In a small servo's gearbox, this part drives the output gear. Measure z upward from the lower bush's flange face, in mm.

- Two bushes, 3 mm bore and 2 mm long, carry it. Their flange faces are at z 0 and 11.95.
- Another gear turns freely on it between z 0.05 and 3.3, at up to twelve times its speed. That gear's bore is 3.02, with a 0.15 chamfer at its upper end; the bushes' bores have the same chamfer at their flange faces.
- The output gear has 42 teeth, module 0.4, shift -0.45. It lies 10.4 away, from z 3.4 to 8.8, and must turn 4.2 times slower.
- A separate wheel, 2.7 thick, sits fixed on it at z 9.2 to 11.9 and brings in 1 N m. Its own tooth force is 145 N.
- The output teeth push back with 490 N.
- Speed is 470 rpm, in grease.
- Build rate: 1,500 a year.

4.2:1 against 42 teeth means ten teeth, with a root radius of only 1.68 mm. A 3 mm pin through them would leave 0.18 mm, so the pinion is solid and its journals are part of it. It is turned and hobbed from 16MnCr5, case-hardened, and ground to 2.98 mm on the journals.

The lower journal is 5.25 mm long, so that it passes through the free gear and still fills its bush. Both meshes push the same way and load that bush with about 277 N. At the shoulder, 277 N x 4.3 mm / 2.6 mm³ gives about 460 MPa. A 0.15 mm fillet softens the corner.

Over the top 2.7 mm the teeth are turned down to 4.5 mm across. They press into the wheel there and carry its torque, so no key is needed. The +0.45 shift thickens the tooth roots.

The part in FreeCAD (millimetres):

```python
"""Third pinion.

The solid's z = 0 is the lower end of the teeth, 3.35 mm above the lower bush's flange face.
The constants that end in _Z are heights above the servo's underside.
"""

import math
import FreeCAD as App
import Part
from FreeCAD import Vector


class Gear:
    """A 20 degree involute spur gear."""

    def __init__(self, module, teeth, shift, backlash=0, addendum=0.95):
        self.module = module
        self.teeth = teeth
        self.shift = shift
        self.backlash = backlash
        self.addendum = addendum

    @property
    def pitch_r(self):
        return self.module * self.teeth / 2

    @property
    def tip_r(self):
        return self.pitch_r + self.module * (self.addendum + self.shift)

    @property
    def root_r(self):
        return self.pitch_r - self.module * (1.25 - self.shift)


THIRD_PINION = Gear(0.4, 10, 0.45)
FINE_LEAD_IN = 0.15
FLOOR_Z = 20.65
CEILING_Z = 33.2
LARGE_BUSH = (3, 4.5)
BUSH_FLANGE_T = 0.3
JOURNAL_PLAY = 0.02
THRUST_PLAY = 0.05
FIRST_PINION_L = 2.95
FIRST_HUB_H = 0.3
THIRD_FACE, JOURNAL_L, JOURNAL_FILLET = 2.7, 1.95, 0.15
THIRD_STUB = (4.5, 3.5)
FIRST_Z = FLOOR_Z + BUSH_FLANGE_T + THRUST_PLAY
STACK_TOP_Z = CEILING_Z - BUSH_FLANGE_T - THRUST_PLAY
THIRD_PINION_Z = FIRST_Z + FIRST_PINION_L + FIRST_HUB_H + THRUST_PLAY
THIRD_PINION_L, LONG_JOURNAL_L = STACK_TOP_Z - THIRD_PINION_Z, THIRD_PINION_Z - FIRST_Z + JOURNAL_L
LARGE_JOURNAL_D = LARGE_BUSH[0] - JOURNAL_PLAY


def polar(radius, degrees):
    return Vector(radius * math.cos(math.radians(degrees)), radius * math.sin(math.radians(degrees)), 0)


def half_tooth(gear, radius):
    """Half the angle that a tooth fills at a radius, in degrees."""
    pressure = math.radians(20)
    roll = math.acos(min(gear.pitch_r * math.cos(pressure) / radius, 1))
    thickness = math.pi / 2 + 2 * gear.shift * math.tan(pressure) - gear.backlash / gear.module
    return math.degrees(thickness / gear.teeth + math.tan(pressure) - pressure - math.tan(roll) + roll)


def spline(points):
    curve = Part.BSplineCurve()
    curve.interpolate(points)
    return curve.toShape()


def tooth_gaps(gear):
    """The gaps between a gear's teeth; a tooth points along +x."""
    radii = [gear.root_r + (gear.tip_r + 0.02 - gear.root_r) * k / 5 for k in range(6)]
    pitch = 360 / gear.teeth
    near = [polar(r, half_tooth(gear, r)) for r in radii]
    far = [polar(r, pitch - half_tooth(gear, r)) for r in radii]
    outer = polar(gear.tip_r + 0.5, pitch / 2)
    gap = Part.Face(Part.Wire([
        spline(near),
        Part.LineSegment(near[-1], outer).toShape(),
        Part.LineSegment(outer, far[-1]).toShape(),
        spline(far),
        Part.Arc(far[0], polar(gear.root_r, pitch / 2), near[0]).toShape(),
    ]))
    return [gap.rotated(Vector(0, 0, 0), Vector(0, 0, 1), pitch * k) for k in range(gear.teeth)]


def rim(part, z, radius):
    """The circular edges of a radius at a height."""
    circles = [e for e in part.Edges if isinstance(e.Curve, Part.Circle)]
    return [e for e in circles
            if abs(e.Curve.Radius - radius) < 1e-4 and (e.Curve.Center - Vector(0, 0, z)).Length < 1e-4]


def pinion(gear, length, stub_d, stub):
    """A pinion's teeth; between the heights in stub they are turned down to press into a wheel."""
    teeth = Part.makeCylinder(gear.tip_r, length)
    base, height = Vector(0, 0, stub[0]), stub[1] - stub[0]
    ring = Part.makeCylinder(gear.tip_r + 1, height, base).cut(Part.makeCylinder(stub_d / 2, height, base))
    teeth = teeth.cut(ring)
    teeth = teeth.makeChamfer(FINE_LEAD_IN, rim(teeth, 0, gear.tip_r) + rim(teeth, length, stub_d / 2))
    return teeth.cut([gap.extrude(Vector(0, 0, length)) for gap in tooth_gaps(gear)])


def pinion_shaft(teeth, length, journal_d, below):
    """A pinion cut on its shaft: the teeth stand on z = 0, between two journals."""
    shaft = teeth.fuse(Part.makeCylinder(journal_d / 2, below + length + JOURNAL_L, Vector(0, 0, -below)))
    shaft = shaft.makeFillet(JOURNAL_FILLET, rim(shaft, 0, journal_d / 2) + rim(shaft, length, journal_d / 2))
    ends = rim(shaft, -below, journal_d / 2) + rim(shaft, length + JOURNAL_L, journal_d / 2)
    return shaft.makeChamfer(FINE_LEAD_IN, ends)


teeth = pinion(THIRD_PINION, THIRD_PINION_L, THIRD_STUB[0], (THIRD_PINION_L - THIRD_FACE, THIRD_PINION_L))

result = pinion_shaft(teeth, THIRD_PINION_L, LARGE_JOURNAL_D, LONG_JOURNAL_L)
Part.show(result)
```
